Three motor wires lie along the top of a drone's rear arm and need protection from knocks and sun.

Datum: the motor's axis, x along the arm toward the body, y across, heights from the arm's top.

- The arm is flat and 20 mm wide. Free length: x = 35 to 107 mm.
- Wires: 2.2 mm thick, side by side at 2.4 mm pitch about y = 0 as far as x = 72 mm, then drifting up to 3.5 mm sideways and rising 2 mm.
- The arm offers two 2.4 mm holes at (70, ±7.2).
- A metal spacer, 5 mm across and 7 mm high, stands at (47.5, 6.3) on one arm and at (47.5, −6.3) on the other. A brace clamped on it lies across the cover and holds it down.
- A cable tie at x = 58 mm also presses on it, over an aerial that needs a flat seat.
- One shape fits both arms; 4,000 a year.

ASA stands up to sunlight, and 4,000 a year justify a mould. The cover is an upturned channel, 65 mm long and as wide as the arm, 20 mm. Its height equals the spacer's 7 mm, so the brace rests on the roof while the metal takes the screw's clamp.

Walls are 1.5 mm and the roof 1.3 mm, which leaves a channel 5.7 mm deep. The wires reach 3.5 mm from the middle and the spacer's face lies at 3.8 mm, so they just pass. Two 5.2 mm holes in the roof, one on each side, let the same cover fit either arm.

Brace and tie already hold it down, so it needs no screws. Two pegs of 2.2 mm, 2.5 mm long, keep it from sliding.

Sides have 1° of draft. The open ends lean by 5°, because the mould's halves close on each other there and would scrape if the faces were upright.

CAD program (CadQuery, mm):

```python
"""Rear wire cover."""

import math
import cadquery as cq

SIDES = (-1, 1)
ARM_ANGLE = 40
COVER_H = 7
COVER_SPAN = (39, 104)
COVER_W = 20
COVER_WALL, COVER_ROOF, COVER_EDGE, INSIDE_R, DRAFT = 1.5, 1.3, 0.8, 0.6, 1
SHUT_OFF = 5  # open ends lean, since the mould's halves shut on each other there
PEG_D = 2.2
PEG_L = 2.5
PEG_BOSS_D = 3.6
COVER_PEGS = [(70, -7.2), (70, 7.2)]
BRACE_ANGLE = 55
JUNCTION_AT = 48
BRACE_SPACER_D = 5
SLEEVE_PLAY = 0.2
BRACE_SCREW_AT = 6.3


def polar(radius, angle):
    return radius * math.cos(math.radians(angle)), radius * math.sin(math.radians(angle))


BRACE_HOLE = JUNCTION_AT + polar(BRACE_SCREW_AT, BRACE_ANGLE + ARM_ANGLE)[0], polar(BRACE_SCREW_AT, BRACE_ANGLE + ARM_ANGLE)[1]  # along and back, on the rear arm


def cover_length():
    """What lies between a cover's two leaning ends."""
    start, stop = COVER_SPAN
    lean = COVER_H * math.tan(math.radians(SHUT_OFF))
    return (
        cq.Workplane("XZ")
        .polyline([(start, 0), (stop, 0), (stop - lean, COVER_H), (start + lean, COVER_H)])
        .close()
        .extrude(COVER_W, both=True)
    )


def cover_channel():
    """The room for the wires, open at both ends of a cover, with the holes that open into it."""
    depth, taper = COVER_H - COVER_ROOF, COVER_H * math.tan(math.radians(DRAFT))
    boss = cq.Solid.makeCone(PEG_BOSS_D / 2, PEG_BOSS_D / 2 + taper, COVER_H)
    bosses = cq.Workplane("XY").pushPoints(COVER_PEGS).eachpoint(lambda loc: boss.moved(loc))
    hole = cq.Solid.makeCone((BRACE_SPACER_D + SLEEVE_PLAY) / 2 + taper, (BRACE_SPACER_D + SLEEVE_PLAY) / 2, COVER_H)
    holes = (
        cq.Workplane("XY")
        .pushPoints([(BRACE_HOLE[0], side * BRACE_HOLE[1]) for side in SIDES])  # the cover serves either arm
        .eachpoint(lambda loc: hole.moved(loc))
    )
    return (
        cq.Workplane("XY")
        .center(sum(COVER_SPAN) / 2, 0)
        .rect(COVER_SPAN[1] - COVER_SPAN[0] + 4, COVER_W - 2 * COVER_WALL)
        .extrude(depth, taper=DRAFT)
        .faces(">Z")
        .edges("|X")
        .fillet(INSIDE_R)
        .cut(bosses)
        .union(holes)
    )


start, stop = COVER_SPAN
pegs = cq.Workplane("XY").pushPoints(COVER_PEGS).circle(PEG_D / 2).extrude(-PEG_L)
cover = (
    cq.Workplane("XY")
    .center((start + stop) / 2, 0)
    .rect(stop - start, COVER_W)
    .extrude(COVER_H, taper=DRAFT)
    .faces(">Z")
    .edges("|X")
    .fillet(COVER_EDGE)
    .intersect(cover_length())
    .cut(cover_channel())
    .union(pegs)
    .faces("<Z")
    .edges()
    .chamfer(0.3)
)

result = cover
```
